The moving post of a robot cell lifts the arm by 600 mm and passes through a 208 mm square opening in a cabinet roof, closed by a felt wiper. Top and bottom it is welded to plates 200 mm square and 19.5 mm thick, whose outer faces are 1,075 mm apart; the arm's 200 mm square foot stands on the upper one. A saddle plate is welded to the rear face over the lowest 100 mm. A 32 mm screw and a loop of cables, 300 mm deep, share the inside. On the rear face, 45 mm below the arm's foot, a cable bracket needs two M5 screws 30 mm apart, their middle 8 mm to the right of the centreline, seen from behind. The arm loads the top with 1,410 Nm of bending and 1,534 Nm of twist. We build 150 a year.

Stiffness matters more than strength here, because any lean at the top is magnified along the arm. A square tube of 200 × 5 mm, S235, has a second moment of about 23.9 million mm⁴, its rounded corners counted. Over the 936 mm above the saddle, 1,410 Nm tilts the top by 0.00026 rad, or half a millimetre at 1.9 m of reach. Bending stress is only 6 MPa, and twist adds 4 MPa of shear.

The 200 mm side matches the end plates and the arm's foot, so loads pass straight into the walls. It leaves 4 mm a side in the roof for the wiper to close, and 190 mm inside for screw and cables.

The tube is sawn to 1,036 mm, which with both plates makes 1,075. The bracket's M5 threads are cut straight into the wall: 5 mm gives six turns, enough for a cable bracket.

The part in CadQuery (millimetres):

```python
"""Column.

The tube stands on z = 0, its lower sawn end, and its rear face looks to -x. FOOT_Z, COLUMN_Z and DUCT_Z are heights above the floor, with the post right down.
"""

import cadquery as cq

FOOT_Z = 1355
COLUMN = 200
COLUMN_WALL = 5
COLUMN_R = 12
COLUMN_Z = 280
END_PLATE_T = 19.5
DUCT_Z = 1310
HOLDER_AT = (-150, -8)

COLUMN_TOP = FOOT_Z - END_PLATE_T

length = COLUMN_TOP - COLUMN_Z - END_PLATE_T
duct_screws = [(HOLDER_AT[1] + y, DUCT_Z - COLUMN_Z - END_PLATE_T) for y in (-15, 15)]

bore = (
    cq.Workplane("XY")
    .rect(COLUMN - 2 * COLUMN_WALL, COLUMN - 2 * COLUMN_WALL)
    .extrude(length)
    .edges("|Z")
    .fillet(COLUMN_R - COLUMN_WALL)
)
screw_holes = (
    cq.Workplane("YZ", origin=(-COLUMN / 2 - 0.5, 0, 0))
    .pushPoints(duct_screws)
    .circle(5 / 2)
    .extrude(COLUMN_WALL + 1)
)

result = (
    cq.Workplane("XY")
    .rect(COLUMN, COLUMN)
    .extrude(length)
    .edges("|Z")
    .fillet(COLUMN_R)
    .cut(bore)
    .cut(screw_holes)
)
```
